This is the upper side rail of a welding machine's main frame. Measure y from the frame's front face, x from its outer side face and z down from the top.

The front and rear rails, 60 mm square, meet it at right angles with outer faces at y = 0 and 1010. Posts stand under it at y = 30, 345, 685 and 980. A 20 mm side plate stands on top, centred at x = 30, and brings about 3 kN. Its lower edge has M10 threads at y = 110, 250 and 390, reached from below.

A sheet guard lies on top, with M5 screws at x = 12 and y = 195, 250 and 508. On the outer face, M6 screws hold a console at y = 680 and 930, z = 44, and a bracket at y = 25 and 85, z = 42. Indoor use. We need 20 a year.

The rail joins 60 mm rails at both ends, so it is the same square tube in S235, with a 6 mm wall. It is sawn with 45 degree mitres, welded into the frame, drilled in a jig and coated with the frame. The mitres leave no open tube ends.

With 3 kN in the middle of the widest gap between posts, 340 mm, the moment is 255 N m. That gives about 15 MPa at a drilled section, so strength is ample. The 6 mm wall is useful for threads: the M5 and M6 screws go straight into it, with no nuts inside a closed tube.

Long M10 screws would squeeze the tube. Each lower hole is therefore 16.5 mm, to let in a 16 mm spacer sleeve that bears under the top wall. The hole in the top wall is only 11 mm, so the sleeve stops there and carries the clamping force.

CAD program (CadQuery, mm):

```python
"""Near top rail.

The origin lies on the tube's middle line at the frame's front face: x points inward from there, y to the rear and z up.
So the outer face is at x = -30 and the top at z = 30. TOP_Z is the height of that middle line above the floor,
and the console's and bracket's bolts are given as y and height above the floor.
"""

import cadquery as cq

CLEAR = {4: 4.5, 5: 5.5, 6: 6.6, 8: 9, 10: 11, 12: 13.5}
TUBE, TUBE_WALL = 60, 6
SLEEVE_D = 16  # sleeves keep the bolts of the side plates from crushing the tubes
FRAME_D = 1010
TOP_Z = 780
SEAM_SCREW = 18  # panel screws stand this far off the middle of a rail
NEAR_BOLTS_Y = (110, 250, 390)
BRUSH_BOLTS = [(25, 768), (85, 768)]
CHAIN_GUARD_SCREWS_Y = (195, 250, 508)
CONSOLE_BOLTS = [(680, 766), (930, 766)]


def square_bar(size, radius):
    """Square bar with rounded edges, from the frame's front face to its rear."""
    return cq.Workplane("XZ").rect(size, size).extrude(-FRAME_D).edges("|Y").fillet(radius)


def mitred_tube():
    """Square tube along y; both ends are cut back at 45 degrees toward +x."""
    bar = square_bar(TUBE, TUBE_WALL + 1).cut(square_bar(TUBE - 2 * TUBE_WALL, 1))
    mitres = (
        cq.Workplane("XY")
        .polyline(
            [
                (-TUBE, -TUBE / 2),
                (TUBE, 3 * TUBE / 2),
                (TUBE, FRAME_D - 3 * TUBE / 2),
                (-TUBE, FRAME_D + TUBE / 2),
            ]
        )
        .close()
        .extrude(TUBE, both=True)
    )
    return bar.intersect(mitres)


top = cq.Workplane("XY", origin=(0, 0, TUBE / 2))
bottom = cq.Workplane("XY", origin=(0, 0, -TUBE / 2))
outer = cq.Workplane("YZ", origin=(-TUBE / 2, 0, 0))

rail = (
    mitred_tube()
    .copyWorkplane(top)
    .pushPoints([(0, y) for y in NEAR_BOLTS_Y])
    .circle(CLEAR[10] / 2)
    .cutBlind(-TUBE_WALL)
    .copyWorkplane(bottom)
    .pushPoints([(0, y) for y in NEAR_BOLTS_Y])
    .circle((SLEEVE_D + 0.5) / 2)
    .cutBlind(TUBE_WALL)
    .copyWorkplane(top)
    .pushPoints([(-SEAM_SCREW, y) for y in CHAIN_GUARD_SCREWS_Y])
    .circle(5 / 2)
    .cutBlind(-TUBE_WALL)
    .copyWorkplane(outer)
    .pushPoints([(y, z - TOP_Z) for y, z in CONSOLE_BOLTS + BRUSH_BOLTS])
    .circle(6 / 2)
    .cutBlind(TUBE_WALL)
)

result = rail
```
